- Datum: centre of the cover's mouth, z up, x toward the motor's drive end, mm.
- It closes the terminal box of a flameproof servo motor and holds the drive's two cables. Fitters lift it off with the cables still attached.
- It slides over a spigot 69.95 across and 17 high, whose O-ring groove starts 13.5 up, and rests on a base 80 wide that reaches from x −45 to x 49.
- Four M4 threads in the base at (±33, ±35).
- Terminals and a wire guard inside: up to 68.5 across and 40 high.
- Two M20 x 1.5 glands, up to 30 across flats, leave to the rear. Flameproof threads need 8 mm and five full turns.
- The joint needs 12.5 of flame path.
- 10 bar from inside; hosing and knocks outside.
- 800 a year.

Ten bar on the 70 mm bore lifts the cover with 3.85 kN, 960 N a screw, so a round pot suits it best. It is sand-cast in A356 with the mouth down over a core, and the 70 mm joint is turned.

The roof is 4.5 mm thick in the middle and 4.9 mm at its rim, where the stress is about 0.75 × 35²/4.9² = 38 MPa. The round wall, with its draft, never gets thinner than about 3.6 mm.

Toward the rear the pot turns into a flat back. There the metal is thick enough for the entries: at least 8.2 mm of thread, 5.4 turns. One milled seat serves both, 34 mm apart and 36 mm up.

The screws stand outside the joint, so none opens into the enclosure. Two flutes make room for the rear pair, and a 6 mm foot takes all four. The inside is 52 mm high, which leaves 12 mm over the terminals for the cores to bend.

The model, in CadQuery:

```python
"""Box cover."""

import math
import cadquery as cq

LEAD = 0.5  # lead-in chamfer of bores, spigots and journals
EDGE = 0.3  # chamfer of small pieces
DRAFT = 1  # degrees, on castings
CLEAR = {3: 3.4, 4: 4.5, 5: 5.5}  # clearance holes
BOX_JOINT_D = 70
BASE_W = 80
BASE_R = 4
BOX_GRID = (66, 70)
BOX_D, BOX_H, BOX_BACK, BOX_TOP_R = 79, 57, 45, 2
NECK_W, WING_W, WING_T = 62, 77, 6.5
WING_R, FLUTE_R, NECK_R, FOOT_R = 3, 4, 12, 1.5
FOOT_T, FOOT_BEVEL, SPOT_D, SPOT_DEPTH = 6, 1.5, 8, 0.5
LEDGE_W, LEDGE_H = 67, 25  # the lower part of each flute is filled, and scalloped round its screw
BOX_RIB_D, BOX_RIB_AT = 4.8, (-28.5, 30.3)  # up each flute; 4.5 forward, so that the screw's seat can be faced
BOX_ROOF, ROOF_DISH = 4.5, (62, 0.4)  # the cast middle of the roof lies clear of the boring tool
ENTRY_D, ENTRY_SPAN, ENTRY_H, ENTRY_SEAT_D, ENTRY_SEAT = 20, 34, 36, 36, 42.5


def grid(x_span, y_span):
    return [(sx * x_span / 2, sy * y_span / 2) for sx, sy in ((1, 1), (-1, 1), (-1, -1), (1, -1))]


def mouth(bore, face, way, depth):
    """A bore that runs depth from a face, with its lead-in."""
    return [(bore + 2 * LEAD, face), (bore, face + way * LEAD), (bore, face + way * depth)]


def solid_of(points):
    """The solid between a line of points (diameter, z) and the axis."""
    section = [(0, points[0][1]), *((d / 2, z) for d, z in points), (0, points[-1][1])]
    return cq.Workplane("XZ").polyline(section).close().revolve(360, (0, 0), (0, 1))


def lean(height):
    """How far a drafted side leans in over a height."""
    return height * math.tan(math.radians(DRAFT))


BOX_SCREWS = grid(*BOX_GRID)


def box_outline(height, inset):
    """Round toward the shaft; toward the rear a neck, two flutes for the screws and a flat back."""
    back, front = inset - BOX_BACK, WING_T - BOX_BACK - inset
    wing, neck, radius = WING_W / 2 - inset, NECK_W / 2 - inset, BOX_D / 2 - inset
    wing_r, flute_r = WING_R - inset, FLUTE_R + inset
    # centre of the fillet between neck and barrel, and where it meets the barrel
    reach = BOX_D / 2 + NECK_R
    cy = NECK_W / 2 + NECK_R
    cx = -math.sqrt(reach**2 - cy**2)
    tx, ty = cx * radius / reach, cy * radius / reach
    return (
        cq.Workplane("XY", origin=(0, 0, height))
        .moveTo(back, wing_r - wing)
        .lineTo(back, wing - wing_r)
        .tangentArcPoint((back + wing_r, wing), relative=False)
        .lineTo(front - wing_r, wing)
        .tangentArcPoint((front, wing - wing_r), relative=False)
        .lineTo(front, neck + flute_r)
        .tangentArcPoint((front + flute_r, neck), relative=False)
        .lineTo(cx, neck)
        .tangentArcPoint((tx, ty), relative=False)
        .threePointArc((radius, 0), (tx, -ty))
        .tangentArcPoint((cx, -neck), relative=False)
        .lineTo(front + flute_r, -neck)
        .tangentArcPoint((front, -neck - flute_r), relative=False)
        .lineTo(front, wing_r - wing)
        .tangentArcPoint((front - wing_r, -wing), relative=False)
        .lineTo(back + wing_r, -wing)
        .tangentArcPoint((back, wing_r - wing), relative=False)
        .close()
        .val()
    )


def box_foot(height, inset):
    length = BASE_W / 2 + BOX_BACK + 0.5
    return (
        cq.Sketch()
        .rect(length - 2 * inset, BASE_W - 2 * inset)
        .vertices()
        .fillet(BASE_R - inset)
        .moved(cq.Location(cq.Vector(0, 0, height)))
    )


def flute_ledges():
    """What fills the lower part of both flutes, clear of the rear screws' seats."""
    height = LEDGE_H - FOOT_T + 1
    length = BOX_BACK - WING_T
    base = cq.Workplane("XY", origin=(0, 0, FOOT_T - 1))
    scallop_r = SPOT_D / 2 + 0.2
    scallop = cq.Solid.makeCone(scallop_r, scallop_r + lean(height), height)
    scallops = base.pushPoints(BOX_SCREWS).eachpoint(lambda loc: scallop.moved(loc))
    return (
        base.moveTo(WING_T / 2 - BOX_BACK + length / 2, 0)
        .rect(length, LEDGE_W)
        .extrude(height, taper=DRAFT)
        .cut(scallops)
    )


def box_cover_body():
    root = FOOT_T + FOOT_R + 0.5
    shoulder = FOOT_T - FOOT_BEVEL
    limit = (
        cq.Workplane("XY", origin=((BASE_W / 2 - BOX_BACK - 0.5) / 2, 0, 0))
        .placeSketch(
            box_foot(0, 0),
            box_foot(shoulder, lean(shoulder)),
            box_foot(root, lean(root) + root - shoulder),
        )
        .loft(ruled=True)
    )
    ribs = (
        cq.Workplane("XY", origin=(0, 0, FOOT_T - 1))
        .pushPoints([BOX_RIB_AT, (BOX_RIB_AT[0], -BOX_RIB_AT[1])])
        .circle(BOX_RIB_D / 2)
        .extrude(BOX_H - FOOT_T + 1 - EDGE, taper=DRAFT)
        .faces(">Z")
        .edges()
        .fillet(1)
    )
    bottom = shoulder - 0.5
    barrel = cq.Workplane(
        obj=cq.Solid.makeLoft([box_outline(bottom, 0), box_outline(BOX_H, lean(BOX_H - bottom))], True)
    )
    barrel = barrel.faces(">Z").edges().fillet(BOX_TOP_R)
    return (
        cq.Workplane("XY")
        .box(2 * BASE_W, 2 * BASE_W, FOOT_T, centered=(True, True, False))
        .union(barrel)
        .edges(cq.selectors.BoxSelector((-50, -50, FOOT_T - 0.1), (50, 50, FOOT_T + 0.1)))
        .fillet(FOOT_R)
        .intersect(limit)
        .union(barrel)
        .union(flute_ledges())
        .union(ribs)
    )


BOX_BORE = mouth(BOX_JOINT_D, 0, 1, BOX_H - BOX_ROOF - ROOF_DISH[1])
ENTRIES = [(y, ENTRY_H) for y in (ENTRY_SPAN / 2, -ENTRY_SPAN / 2)]

part = box_cover_body()
part = part.cut(solid_of([*BOX_BORE, (ROOF_DISH[0], BOX_BORE[-1][1]), (ROOF_DISH[0] - 2, BOX_H - BOX_ROOF)]))

seats = cq.Workplane("XY", origin=(0, 0, FOOT_T - SPOT_DEPTH)).pushPoints(BOX_SCREWS)
part = part.cut(seats.circle(CLEAR[4] / 2).extrude(-FOOT_T))
seats = cq.Workplane("XY", origin=(0, 0, FOOT_T - SPOT_DEPTH)).pushPoints(BOX_SCREWS)
part = part.cut(seats.circle(SPOT_D / 2).extrude(FOOT_T))

entries = cq.Workplane("YZ", origin=(-ENTRY_SEAT, 0, 0)).pushPoints(ENTRIES)
part = part.cut(entries.circle(ENTRY_D / 2).extrude(ENTRY_D))  # M20 x 1.5
part = part.cut(
    cq.Workplane("YZ", origin=(-ENTRY_SEAT, 0, ENTRY_H))
    .slot2D(ENTRY_SPAN + ENTRY_SEAT_D, ENTRY_SEAT_D)
    .extrude(-FOOT_T)
)

result = part
```
